Datum: x from a fan tray's centre plane, y rearward from its face, z from the fan's axis.

- Finger and thumb squeeze two of these, one a side, to unlatch the tray, and then pull it out by them.
- Each is fixed to the inner side of a thin spring, 16.6 mm high. The spring's inner face is at x = 20.1 from y = 0.4 to 7, and at x = 19.1 from y = 8.6 back. From y = 9 back its outer face lies against the tray's side wall. Rivet tails start at y = 17.5.
- Two 1.5 mm pegs at y = 4.7 hold it, at z = -4.4 and -1.6. On the left the pegs are at the same heights, but the same piece is turned over, and meets them with the holes that are drawn at z = 4.4 and 1.6.
- The tray's face has a notch, z within ±8.9, whose edge at x = 17 is the stop. Travel to it: 2.6 mm.
- Loads: a pinch of 30 N some 12 mm ahead of the face, which the spring can't carry, and a pull of 20 N, or 25 N while latched.
- It may stand up to 19 mm ahead of the face.
- 100,000 a year.

Past the stop, the whole pinch bends this part over the notch's edge. In 0.5 mm sheet, 15 mm high, 30 N at 12.6 mm gives 30 x 12.6 / 0.625 = 605 MPa there and, by estimate, 680 at the peg holes. Soft steel would stay bent, so I take C45, stamped soft and then hardened. Soft strip takes the 0.75 mm bends.

To spare the spring, the grip runs on behind the pegs as a heel, to y = 15.5, with 0.6 mm of air to the spring. At the stop the heel lands beside the spring's root and passes the load to the wall there.

Ahead of the face the grip steps inward to x = 14.2, which makes room for a fingertip. It ends in an outward hem, 13.9 mm ahead of the face, which gives the pull an edge to hold. But the hem's bend faces forward, and the fingers pull on its cut end, 9.8 mm ahead of the face. Left square in 0.5 mm sheet, that end could cut them, so its two corners are rounded to 1 mm, and its edges to 0.2 mm, along the sides too as far as the bend. The corners are stamped and the edges coined while the blank is flat and soft.

Four peg holes, at z = ±1.6 and ±4.4, let one piece serve both sides. It is painted after hardening.

The model, in FreeCAD:

```python
"""Grip."""

import math

import FreeCAD as App
import Part
from FreeCAD import Vector

HALF_W = 20.9
GRILLE_T = 0.6
GRILLE_X = 20
RIVET_PLAY = 0.1
LEAF_T = 0.3
LEAF_H = 16.6
LEAF_X = GRILLE_X - GRILLE_T - LEAF_T / 2
JOGGLE = 1
LEAF_OUT = LEAF_X + JOGGLE + LEAF_T / 2
CATCH_Z = -3
PEG_D = 1.5
PEG_Y = 4.7
PEG_PITCH = 2.8
PEG_Z = [CATCH_Z - PEG_PITCH / 2, CATCH_Z + PEG_PITCH / 2]
GRIP_T, GRIP_R, GRIP_H, GRIP_FLARE = 0.5, 0.75, 15, -0.4
GRIP_IN = LEAF_OUT - LEAF_T - GRIP_T  # lapped inside the leaf
GRIP_X, STEP_Y, GRIP_Y, HEM_L = 14.2, -3.4, -12.6, 2.8
HEM_CORNER, HEM_EDGE = 1, 0.2  # radii: the fingers pull on the hem's cut end
HEEL_Y, HEEL_GAP, HEEL_FROM, HEEL_TO = 15.5, 0.6, 8.5, 6.9  # at the stop the grip's heel lands beside the leaf's root and takes a harder pinch off the leaf
HEEL_X, LAP_X = LEAF_X - LEAF_T / 2 - HEEL_GAP - GRIP_T / 2, GRIP_IN + GRIP_T / 2
GRIP_PATH = [(HEEL_X, HEEL_Y), (HEEL_X, HEEL_FROM), (LAP_X, HEEL_TO), (LAP_X, STEP_Y), (GRIP_X, STEP_Y), (GRIP_X, GRIP_Y)]

bend, flare = GRIP_R + GRIP_T / 2, (LEAF_H - GRIP_H) / 2
edge = [(HEEL_Y, LEAF_H / 2), (GRIP_FLARE + flare, LEAF_H / 2), (GRIP_FLARE, GRIP_H / 2), (GRIP_Y - 2 * bend, GRIP_H / 2)]


def rounded(points, radius):
    """Edges of an open polyline with its corners rounded."""
    edges, start = [], points[0]
    for before, corner, after in zip(points, points[1:], points[2:]):
        u = (before - corner).normalize()
        v = (after - corner).normalize()
        half = u.getAngle(v) / 2
        first = corner + u * (radius / math.tan(half))
        last = corner + v * (radius / math.tan(half))
        middle = corner + (u + v).normalize() * (radius / math.sin(half) - radius)
        edges.append(Part.LineSegment(start, first).toShape())
        edges.append(Part.Arc(first, middle, last).toShape())
        start = last
    edges.append(Part.LineSegment(start, points[-1]).toShape())
    return edges


path = Part.Wire(rounded([Vector(x, y, 0) for x, y in GRIP_PATH], bend) + [
    Part.Arc(
        Vector(GRIP_X, GRIP_Y, 0),
        Vector(GRIP_X + bend, GRIP_Y - bend, 0),
        Vector(GRIP_X + 2 * bend, GRIP_Y, 0),
    ).toShape(),
])
section = Part.makePolygon([
    Vector(HEEL_X + i * GRIP_T / 2, HEEL_Y, j * LEAF_H / 2)
    for i, j in [(-1, -1), (1, -1), (1, 1), (-1, 1), (-1, -1)]
])
strip = path.makePipeShell([section], True, False)

# its root widens to the leaf's height, and has holes for either hand
corners = [Vector(0, y, z) for y, z in edge + [(y, -z) for y, z in edge[::-1]]]
outline = Part.Face(Part.makePolygon(corners + corners[:1])).extrude(Vector(HALF_W, 0, 0))
holes = [
    Part.makeCylinder((PEG_D + RIVET_PLAY) / 2, HALF_W, Vector(0, PEG_Y, hand * z), Vector(1, 0, 0))
    for hand in (-1, 1) for z in PEG_Z
]

# the hem's flat part, from its bend to its rounded end
hem = Part.makeBox(GRIP_T, HEM_L, GRIP_H, Vector(GRIP_X + 2 * bend - GRIP_T / 2, GRIP_Y, -GRIP_H / 2))
hem_end = GRIP_Y + HEM_L - 0.01
hem = hem.makeFillet(HEM_CORNER, [
    e for e in hem.Edges if e.CenterOfMass.y > hem_end and abs(e.CenterOfMass.z) > 1
])
hem = hem.makeFillet(HEM_EDGE, [
    e for e in hem.Edges if e.CenterOfMass.y > hem_end and abs(e.CenterOfMass.z) < 1
])
grip = strip.common(outline).cut(holes).fuse(hem).removeSplitter()

result = grip
Part.show(result)
```
